Crossed steel knives cut slices into cubes, and this part holds them in the deck of a kitchen appliance. Its datum is the centre of the deck's window, at the deck's top face. The window is 90.4 x 59.2 mm through a 2 mm ledge, under a recess 93.2 x 62 mm and 1.5 mm deep, which has two small pockets 27 mm apart in one long side, and a third for the frame's gate scar midway along one short side, 5 mm long and reaching 0.8 mm out. The deck is glass-filled polypropylene. The knives are 0.4 mm thick, four long and seven short at 10.4 mm pitch, with their edges 0.2 mm below the datum. Their end tangs are 4 mm high, centred 4.7 mm down, and measure 89.8 and 58.6 mm from tip to tip. The cubes need a clear opening of 82.8 x 51.6 mm. The knives press down with 180 N in all. It must leave no gaps for food. We build 30,000 a year.

I mould this frame round the crossed knives, in the deck's own PP-GF30 so that the two can be welded.

The tangs pass right through the wall, which is 3 mm thick below and 3.7 above. They are plain, so the plastic can shrink along them without bowing the knives. The opening widens downward by 0.6 degrees a side, and the cubes fall free.

A border 5 mm wide and 1.5 mm thick lies in the recess, flush with the deck. It overlaps the ledge by 1.2 mm and takes the 180 N there, so the weld only has to hold and seal. For the weld, a band 0.8 mm high stands 0.2 mm into the window's wall and melts under ultrasound. Two lugs match the pair of pockets, so the frame goes in one way round.

That weld alone would leave a gap for food. The border is 0.2 mm short of the recess on every side, and the weld lies below it, so a groove 1.5 mm deep would stay open all round, 1 mm wide at the gate's pocket. A second weld band therefore runs round the top of the border's edge, lugs included, 0.5 mm high and 0.3 mm into the recess's wall. In section 0.15 mm² of it melts, and the groove left below has room for 0.2 mm². The band in the window stays, or juice would creep up round the frame from below. A gate scar on the border's edge would break the upper weld, so the gate is at the frame's foot, and a third lug fills the pocket meant for the scar.

CAD program (CadQuery, mm):

```python
"""Grid frame. The origin is at its foot, 10 mm below the deck's top face."""

import cadquery as cq

DRAFT, RIB_DRAFT = 1, 0.6
PLAY, BLEND = 0.2, 0.7
SHEAR, SHEAR_H = 0.2, 0.8  # each ultrasonic shear joint has a band that melts, drawn as moulded: so far into its mate, and so high
EDGE_SHEAR, EDGE_SHEAR_H = 0.3, 0.5  # the same round the top of the border's edge, to keep food out of the play there
CELL, KNIFE_T, KNIFE_H, KNIFE_DROP = 10, 0.4, 9, 0.2
COLUMNS, ROWS = 8, 5
PITCH = CELL + KNIFE_T
GRID_L = COLUMNS * PITCH - KNIFE_T
GRID_W = ROWS * PITCH - KNIFE_T
GRID_CORNER = 4.5
FRAME_H, FRAME_WALL, BORDER, BORDER_T = 10, 3, 5, 1.5
SPIGOT = 3.8
KNIFE_Z = FRAME_H - KNIFE_DROP - KNIFE_H / 2
LUG_W, LUG_SPACING = 3, 27
FILLER_L, FILLER_W, FILLER_CORNER = 1.6, 4.6, 0.5  # a third lug fills the deck's pocket for a gate scar; the gate is at the foot
END_GAP = 0.3
TANG_L, TANG_H = 3.8, 4  # plain tangs run right through the frame, which shrinks freely along them
SPIGOT_Z = KNIFE_Z + TANG_H / 2


def extrude_down(sketch, z, depth, angle=DRAFT):
    """Extrudes a sketch downward from height z, narrowing by a draft angle."""
    return (
        cq.Workplane("XY", origin=(0, 0, z))
        .workplane(invert=True)
        .placeSketch(sketch)
        .extrude(depth, taper=angle)
    )


def extrude_up(sketch, z, height):
    return cq.Workplane("XY", origin=(0, 0, z)).placeSketch(sketch).extrude(height)


def grid_outline(grow):
    return (
        cq.Sketch()
        .rect(GRID_L + 2 * grow, GRID_W + 2 * grow)
        .vertices()
        .fillet(GRID_CORNER + grow)
        .reset()
    )


def border_and_lugs(grow, height):
    """The border's outline with its three lugs, extruded so high up to the frame's top."""
    z = FRAME_H - height
    lugs = (
        cq.Workplane("XY", origin=(0, GRID_W / 2 + BORDER, z))
        .rarray(LUG_SPACING, 1, 2, 1)
        .rect(LUG_W + 2 * grow, LUG_W + 2 * grow)
        .extrude(height)
        .edges("|Z")
        .fillet(BLEND + grow)
    )
    filler = (
        cq.Workplane("XY", origin=(-GRID_L / 2 - BORDER, 0, z))
        .rect(FILLER_L + 2 * grow, FILLER_W + 2 * grow)
        .extrude(height)
        .edges("|Z")
        .fillet(FILLER_CORNER + grow)
    )
    return extrude_up(grid_outline(BORDER + grow), z, height).union(lugs).union(filler)


def grid_moulding():
    """The frame before the tangs' room is taken out."""
    shoulder = FRAME_H - BORDER_T
    return (
        extrude_down(grid_outline(FRAME_WALL), SPIGOT_Z, SPIGOT_Z)
        .union(extrude_up(grid_outline(SPIGOT - 0.1), SPIGOT_Z, FRAME_H - SPIGOT_Z))
        .union(extrude_up(grid_outline(SPIGOT + SHEAR), shoulder - SHEAR_H, SHEAR_H))
        .union(border_and_lugs(0, BORDER_T))
        .union(border_and_lugs(PLAY + EDGE_SHEAR, EDGE_SHEAR_H))
        # the opening widens downward, so that the dice fall free
        .cut(extrude_down(grid_outline(0), SPIGOT_Z, FRAME_H, -RIB_DRAFT))
        .cut(extrude_up(grid_outline(0), SPIGOT_Z, FRAME_H))
        .faces(">Z")
        .edges(
            cq.selectors.BoxSelector(
                (-GRID_L / 2 - 1, -GRID_W / 2 - 1, FRAME_H - 1),
                (GRID_L / 2 + 1, GRID_W / 2 + 1, FRAME_H + 1),
                boundingbox=True,
            )
        )
        .fillet(0.3)
    )


long_tangs = (
    cq.Workplane("XY", origin=(0, 0, KNIFE_Z))
    .rarray(PITCH, PITCH, 1, ROWS - 1)
    .box(GRID_L - 2 * END_GAP + 2 * TANG_L, KNIFE_T, TANG_H)
)
cross_tangs = (
    cq.Workplane("XY", origin=(0, 0, KNIFE_Z))
    .rarray(PITCH, PITCH, COLUMNS - 1, 1)
    .box(KNIFE_T, GRID_W - 2 * END_GAP + 2 * TANG_L, TANG_H)
)

result = grid_moulding().cut(long_tangs).cut(cross_tangs)
```
